Ten litres of crop spray ride under a drone in this tank, 2,000 of which are needed a year. The datum is the ground below the aircraft's centre, x sideways, y rearward, in mm. Four M5 bolts hang the tank from brackets at x = ±146, y = ±62, whose faces are 220 up. Legs beside them leave 328 between them at that height. Two batteries, 4 kg in all, stand on a plate held by M4 screws at (±45, ±104), 255 up; a pump plate hangs at (±40, -34) and (±40, 56), 108 up. The filler must be ahead of the body's front at y = -165 and take a 90 x 5 mm screw cap. The outlet takes a 45 x 4 mm cap at y = -88, its neck ending 78 up. Builders want at least ten M4 accessory points. Hard landings reach 3 g.

Farm chemicals and knocks call for HDPE. Rotational moulding suits 2,000 a year and can form tubes right through a hollow body. I use four, one at each bracket, with an 8 mm bore. The M5 bolts pass up through them from washers 57 mm below the ledge, so the weight presses on moulded plastic and doesn't pull on inserts. The loose bore also lets a tank of slightly different size fit.

The wall is 3 mm at the necks and 2.7 to 3 mm over most of the body, with 8 mm radii on the main outside edges so that the powder covers them. The tank is 322 mm wide. A sump 14 mm below the floor leads the last liquid to the outlet.

Both neck threads are moulded in; the mouths are then routed open to 78 and 31 mm. Pockets for 22 M4 inserts are moulded too, eight for the two plates and 14 for accessories. I estimate 10.1 litres fillable, so the first tanks must be measured.

The model, in FreeCAD:

```python
"""Tank."""

import math
import FreeCAD as App
import Part
from FreeCAD import Vector

X = Vector(1, 0, 0)
Z = Vector(0, 0, 1)
SIDES = (1, -1)
THREAD_ANGLE = 60
THREAD_SLOPE = math.tan(math.radians(THREAD_ANGLE / 2))
M4_INSERT = (5, 6)
LEG_Y = 62
TANK_BOLT_X = 146
TANK_WALL, TANK_ROUND = 3, 8
TANK_THINNING = (0.3, 0.05, 0.3, 0.2, 0.25)  # bowl, deck, nose, sump, rear pad
TANK_FLOOR, LEDGE_Z, CHINE, TANK_DECK, PLATE_Z, SHOULDER_Z, NOSE_Z, SUMP_Z = 108, 220, 184, 250, 255, 272, 258, 94
FILLER_THREAD = 90, 5, 2, 0.5
OUTLET_THREAD = 45, 4, 1.6, 0.35
NECK_PHASE, NECK_TURNS = -0.5, 3
FILLER_Y, FILLER_TOP = -221, 286
OUTLET_Y, OUTLET_END = -88, 78
INSERT_HOLE = 8.5
PILLAR_D, PILLAR_HOLE, PILLAR_Z = 28, 8, 163  # a tube moulded through the ledge at each leg
SHOULDER_INSERTS = [(x, y) for x in (107, -107) for y in (74, -78)]
CHIN, CHIN_INSERTS = (-90, -51, (0, FILLER_Y - 57, 232)), (22, (75, 105, 150))  # x, and down the slope
REAR_PAD, REAR_FACE, REAR_INSERT_X = (90, 18, (0, 153, 232)), (90, 0, (0, 160, 200)), 36
TROUGH_X, TROUGH_Y, TROUGH_DEPTH = (20, 62), (-62, 54), 9
FILLER_MOUTH, OUTLET_MOUTH = 78, 31
TANK_HULLS = [
    [(0, 90, (0, 0, LEDGE_Z)), (0, 0, (161, 0, 0)), (-48, 0, (161, -98, 0)), (-90, 0, (0, -180, 0)), (55, 0, (161, 94, 0)), REAR_FACE,
     (0, -52, (161, 0, CHINE)), (-48, -42, (161, -98, CHINE)), (-90, -36, (0, -180, CHINE)), (55, -50, (161, 94, CHINE)), (90, -42, (0, 160, CHINE)), (0, -90, (0, 0, TANK_FLOOR))],
    [(0, 90, (0, 0, TANK_DECK)), (0, 20, (128, 0, LEDGE_Z)), (-48, 18, (161, -78, LEDGE_Z)), (-90, 40, (0, -168, LEDGE_Z)), (55, 18, (161, 75, LEDGE_Z)), (90, 18, (0, 150, LEDGE_Z)), (0, -90, (0, 0, 200))],
    [(0, 90, (0, 0, NOSE_Z)), (-4, 0, (57, FILLER_Y, 0)), (-45, 0, (41, FILLER_Y - 41, 0)), (-90, 0, (0, FILLER_Y - 57, 0)), (90, 50, (0, -126, TANK_DECK)), (90, 0, (0, -100, 0)),
     CHIN, (0, -38, (26, 0, TANK_FLOOR)), (0, -90, (0, 0, SUMP_Z + 2))],
    [(0, 90, (0, 0, 130)), (0, -25, (32, 0, SUMP_Z)), (-90, -25, (0, OUTLET_Y - 34, SUMP_Z)), (90, -35, (0, OUTLET_Y + 32, SUMP_Z)), (0, -90, (0, 0, SUMP_Z))],
    [(0, 90, (0, 0, 247)), (35, 12, (54, 154, LEDGE_Z)), REAR_PAD, (-90, 0, (0, 120, 0)), (0, -90, (0, 0, 208))],
]
TANK_SHOULDERS = [  # on the +x side
    [(90, 24, (0, -24, LEDGE_Z)), (-48, 14, (161, -84, LEDGE_Z)), (-90, 14, (0, -130, LEDGE_Z))],
    [(-90, 24, (0, 24, LEDGE_Z)), (55, 14, (161, 81, LEDGE_Z)), (90, 14, (0, 122, LEDGE_Z))],
]
SHOULDER_FACETS = [(0, 90, (0, 0, SHOULDER_Z)), (0, 12, (136, 0, LEDGE_Z)), (180, 14, (84, 0, TANK_DECK)), (0, -90, (0, 0, 203))]
PLATE_SCREWS = [(x, y) for x in (45, -45) for y in (104, -104)]
PUMP_PLATE_SCREWS = [(x, y) for x in (40, -40) for y in (-34, 56)]


def polar(r, angle):
    return (r * math.cos(math.radians(angle)), r * math.sin(math.radians(angle)))


def polygon(points):
    return Part.makePolygon([Vector(*p) for p in points + points[:1]])


def prism(x0, x1, y0, y1, levels):
    """A drafted prism on a rectangle; levels are (height, inset)."""
    (low, a), (high, b) = levels
    wedge = Part.makeWedge(x0 + a, low, a - y1, b - y1, x0 + b, x1 - a, high, -y0 - a, -y0 - b, x1 - b)
    wedge.rotate(Vector(0, 0, 0), X, 90)
    return wedge


def rod(start, way, length, d, d_end=None):
    if d_end:
        return Part.makeCone(d / 2, d_end / 2, length, Vector(*start), way)
    return Part.makeCylinder(d / 2, length, Vector(*start), way)


def around(shapes, count):
    return [shape.rotated(Vector(0, 0, 0), Z, 360 * k / count) for k in range(count) for shape in shapes]


def turn(profile):
    """Revolves (radius, z) about Z."""
    section = Part.Face(polygon([(r, 0, z) for r, z in profile]))
    return section.revolve(Vector(0, 0, 0), Z, 360)


def thread_flat(thread):
    """Width of the groove at its root."""
    _, pitch, depth, _ = thread
    return round(pitch / 2 - depth * THREAD_SLOPE, 1)


def thread_grooves(thread, phase, low, high):
    """A right-hand groove about Z that covers low to high. It passes +x at the height phase."""
    d, pitch, depth, _ = thread
    root = d / 2 - depth
    reach, flat = depth + 0.3, thread_flat(thread) / 2
    mouth = flat + reach * THREAD_SLOPE
    section = [(root + reach, 0, -mouth), (root + reach, 0, mouth), (root, 0, flat), (root, 0, -flat)]
    helix = Part.Wire(Part.makeHelix(pitch, pitch, d / 2).Edges)
    groove = helix.makePipeShell([polygon(section)], True, True)
    return [groove.translated(Vector(0, 0, phase + k * pitch)) for k in range(math.floor((low - phase) / pitch - 0.45), math.ceil((high - phase) / pitch + 0.45))]


# place, length, thread, height the thread starts at, mouth
NECKS = [
    (App.Placement(Vector(0, FILLER_Y, FILLER_TOP), App.Rotation()), FILLER_TOP - NOSE_Z, FILLER_THREAD, -3, FILLER_MOUTH),
    (App.Placement(Vector(0, OUTLET_Y, OUTLET_END), App.Rotation(X, 180)), SUMP_Z - OUTLET_END, OUTLET_THREAD, 0, OUTLET_MOUTH),
]


def facing(azimuth, elevation):
    return Vector(*polar(math.cos(math.radians(elevation)), azimuth), math.sin(math.radians(elevation)))


def rounded_hull(facets, wall):
    """A convex body inside its facets, with every edge rounded."""
    core = Part.makeBox(800, 800, 400, Vector(-400, -400, 0))
    for azimuth, elevation, point in facets:
        normal = facing(azimuth, elevation)
        outside = Part.makeBox(4000, 4000, 2000, Vector(-2000, -2000, 0))
        outside.Placement = App.Placement(Vector(*point) - normal * TANK_ROUND, App.Rotation(Z, normal))
        core = core.cut(outside).Solids[0]
    return core.makeOffsetShape(TANK_ROUND - wall, 0.0001, inter=True)


def tank_inserts():
    """Mouth and inward direction of each M4 insert: shoulders, battery plate, pump plate, chin and rear. All but the plates' are fixings for accessories."""
    level = [(Vector(x, y, z), way) for places, z, way in ((SHOULDER_INSERTS, SHOULDER_Z, -Z), (PLATE_SCREWS, PLATE_Z, -Z), (PUMP_PLATE_SCREWS, TANK_FLOOR, Z)) for x, y in places]
    pairs = [(CHIN, CHIN_INSERTS[0], down) for down in CHIN_INSERTS[1]] + [(facet, REAR_INSERT_X, 0) for facet in (REAR_PAD, REAR_FACE)]
    return level + [(Vector(*point) + X * (side * x) + X.cross(facing(a, e)) * down, -facing(a, e)) for (a, e, point), x, down in pairs for side in SIDES]


def tank_neck(thread, length, start, wall):
    """A neck with its end on z = 0, or with a wall the room in it. The thread runs out into a ring groove."""
    d, pitch, depth, _ = thread
    root, groove, flare = d / 2 - depth, NECK_PHASE - NECK_TURNS * pitch, depth + 0.5
    if wall:
        r, plain = root - wall - 0.3, d / 2 - wall
        return turn([(0, -wall), (0, -length - 2 * wall), (d / 2, -length - 2 * wall), (d / 2, -length - wall), (plain + 0.3 * wall, -length - 0.7 * wall), (plain, -length - 0.5),
                     (plain, groove - flare - 1.3), (r, groove - 1.9), (r, -wall - 0.6), (r - 0.6, -wall)])
    neck = turn([(0, 0), (0, groove), (root - 0.1, groove), (d / 2, groove + flare), (d / 2, -depth - 0.3), (root - 0.3, 0)])
    for helix in thread_grooves(thread, NECK_PHASE, groove, start):
        neck = neck.cut(helix)
    base = turn([(0, groove), (0, -length - 2), (d / 2, -length - 2), (d / 2, groove - flare), (root - 0.1, groove - 0.5), (root - 0.1, groove)])
    return neck.fuse(base).removeSplitter()


def pillar_foot(wall):
    """A level seat for the bolt's washer, flaring into the bowl."""
    r = PILLAR_D / 2 - wall
    z = PILLAR_Z + wall
    x, y = polar(r, 70)
    inboard = Vector(x, y, z) + Vector(*polar(27, 160))
    arc = Part.Arc(Vector(x, -y, z), Vector(r, 0, z), Vector(x, y, z)).toShape()
    sides = Part.makePolygon([Vector(x, y, z), inboard, Vector(inboard.x, -inboard.y, z), Vector(x, -y, z)])
    foot = Part.Face(Part.Wire([arc] + sides.Edges)).extrude(Vector(0, 0, CHINE + 4 - PILLAR_Z))
    return foot.makeFillet(4 - wall, [e for e in foot.Edges if e.CenterOfMass.z < z + 0.1])


def tank_skin(wall=0.0):
    """The tank's outside, or with a wall its room. The body comes out a little thinner than the necks."""
    hulls = []
    for facets, thinning in zip(TANK_HULLS, TANK_THINNING):
        mirrored = [(180 - a, e, (-x, y, z)) for a, e, (x, y, z) in facets if abs(a) != 90 and abs(e) != 90]
        hulls.append(rounded_hull(facets + mirrored, max(wall - thinning, 0)))
    skin = hulls[0]
    for hull in hulls[1:]:
        skin = skin.fuse(hull).removeSplitter()
    for facets in TANK_SHOULDERS:
        shoulder = rounded_hull(SHOULDER_FACETS + facets, max(wall - TANK_THINNING[1], 0))
        skin = skin.multiFuse([shoulder, shoulder.mirror(Vector(0, 0, 0), X)]).removeSplitter()
    skin = skin.multiFuse([rod((x, y, PLATE_Z - wall), -Z, 8, 24 - 0.8 * wall, 40 - 0.8 * wall) for x, y in PLATE_SCREWS]).removeSplitter()
    skin = skin.multiFuse([tank_neck(thread, length, start, wall).transformed(place.toMatrix()) for place, length, thread, start, _ in NECKS]).removeSplitter()

    levels = [(TANK_DECK - TROUGH_DEPTH - wall, TROUGH_DEPTH - 0.4 * wall), (TANK_DECK + 1, -1 - 1.4 * wall)]
    for x0, x1 in (TROUGH_X, (-TROUGH_X[1], -TROUGH_X[0])):
        skin = skin.cut(prism(x0, x1, *TROUGH_Y, levels))

    foot = pillar_foot(max(wall - 0.2, 0))
    skin = skin.multiFuse(around([foot.translated(Vector(TANK_BOLT_X, side * LEG_Y, 0)) for side in SIDES], 2)).removeSplitter()
    skin = skin.cut([rod((x * TANK_BOLT_X, y * LEG_Y, PILLAR_Z - 1), Z, LEDGE_Z - PILLAR_Z + 2, PILLAR_HOLE + 2 * wall) for x in SIDES for y in SIDES])

    pocket = rod((0, 0, -1), Z, INSERT_HOLE + 1 + wall, M4_INSERT[0] + 2 * wall)
    pocket = pocket.makeFillet(wall + 1, [e for e in pocket.Edges if e.CenterOfMass.z > INSERT_HOLE + wall - 0.1])
    if wall:
        pocket = pocket.fuse(rod((0, 0, -1), Z, wall + 2.5, M4_INSERT[0] + 4 * wall + 3, M4_INSERT[0] + 2 * wall - 1.4)).removeSplitter()
    return skin.cut([pocket.transformed(App.Placement(mouth, App.Rotation(Z, way)).toMatrix()) for mouth, way in tank_inserts()])


tank = tank_skin().cut(tank_skin(TANK_WALL))
tank = tank.cut([rod((0, 0, 0), -Z, 2 * TANK_WALL, mouth).transformed(place.toMatrix()) for place, _, _, _, mouth in NECKS])

result = tank
Part.show(result)
```
